A walking art robot has a bolted frame, and this member ties its two upper rails together at the tail, in a layer 25.4 mm high between the rails above and the corner blocks below. From its middle, with x across the body, y toward the body's middle and z up, the rails' outer faces lie at x = ±152.7; M5 corner screws pass vertically at (145, -5), (135, 5), (-135, -5) and (-145, 5), a gusset on top takes two at (±16, 0), and a tether plate on the tail face takes two horizontal ones at x = ±66, z = 0. The hips load it with about 400 N along its length, all screws are fully tightened, and one is needed a year.

The layer is 25.4 mm high, so a standard 25.4 mm square tube fills it without machining. I take 6063-T6 with a 1.6 mm wall. At a corner hole about 131 mm² is left, and 400 N gives 3 MPa, so the load doesn't settle the wall.

The screws do. Fully tightened M5 screws would dent a hollow tube. Each hole is therefore 5.5 mm through both walls, and the wall nearer the screw's head is reamed to 8 mm. A pressed-in sleeve sits there, stands on the far wall and carries the preload.

The tube is sawn to 305.4 mm, flush with the rails' outer faces, and its ends stay open. For a single piece, a saw, a drill jig and a reamer are all the tooling. The jig matters because the corner holes have to line up with those in the rails and blocks.

The part in build123d (millimetres):

```python
"""Upper tail cross member."""

import math
from typing import NamedTuple
from build123d import *

TUBE, WALL = 25.4, 1.6  # 1 x 1/16 inch tube, its ends deburred and left open
HALF = TUBE / 2
HIP_Y = 140
CROSS_L = 2 * HIP_Y + TUBE
CORNER_SCREW = 5  # each way from the middle of a corner, on its diagonal
GUSSET_Y = 16
M5_CLEAR = 5.5
SLEEVE_SEAT = 8
LEAD_IN = 0.4
DEBURR = 0.15
TETHER_BOLT = 66
SIGNS = (-1, 1)
DOWN = (0, 0, -1)
UNDER_TOP = (Align.CENTER, Align.CENTER, Align.MAX)


class Hole(NamedTuple):
    """A hole from its mouth. depth is that of the full diameter; a tapped one has a pitch and a thread length."""

    at: tuple
    along: tuple
    d: float
    depth: float
    reamed: bool = False
    pitch: float = 0
    thread: float = 0
    lead: float = LEAD_IN

    @property
    def core(self):
        return round((self.d - self.pitch) * 20) / 20

    @property
    def point(self):
        return self.core / 2 / math.tan(math.radians(59))

    @property
    def mouth(self):
        """A frame on the mouth, its z pointing out of the piece."""
        return Plane(self.at, z_dir=-Vector(self.along)).location


def drill(holes):
    """Cuts holes into the part that is being built, with the drill's point, the thread and a lead-in on reamed ones."""
    for hole in holes:
        with Locations(hole.mouth):
            Cylinder(hole.core / 2, hole.depth, align=UNDER_TOP, mode=Mode.SUBTRACT)
            if hole.thread:
                Cylinder(hole.d / 2, hole.thread, align=UNDER_TOP, mode=Mode.SUBTRACT)
            if hole.reamed:
                Cone(hole.d / 2, hole.d / 2 + hole.lead, hole.lead, align=UNDER_TOP, mode=Mode.SUBTRACT)
        with Locations(hole.mouth * Pos(0, 0, -hole.depth)):
            Cone(0, hole.core / 2, hole.point, align=UNDER_TOP, mode=Mode.SUBTRACT)


def bolt_holes(mouths, along):
    """Through both walls of a tube. The near wall is reamed for a sleeve, which stands on the far wall."""
    return [hole for at in mouths for hole in (Hole(at, along, M5_CLEAR, TUBE + 1), Hole(at, along, SLEEVE_SEAT, WALL + 1, reamed=True, lead=DEBURR))]


CROSS_CORNERS = bolt_holes([(e * HIP_Y + s * CORNER_SCREW, -s * CORNER_SCREW, HALF) for e in SIGNS for s in SIGNS], DOWN)
CROSS_GUSSET = bolt_holes([(s * GUSSET_Y, 0, HALF) for s in SIGNS], DOWN)
CROSS_TETHER = bolt_holes([(s * TETHER_BOLT, -HALF, 0) for s in SIGNS], (0, 1, 0))
UPPER_TAIL_CROSS = (-CROSS_L / 2, CROSS_L / 2, CROSS_CORNERS + CROSS_GUSSET + CROSS_TETHER)


def tube(start, end, holes):
    with BuildPart() as part:
        with BuildSketch(Plane.YZ.offset(start)):
            Rectangle(TUBE, TUBE)
            Rectangle(TUBE - 2 * WALL, TUBE - 2 * WALL, mode=Mode.SUBTRACT)
        extrude(amount=end - start)
        drill(holes)
    return part.part


result = tube(*UPPER_TAIL_CROSS)
```
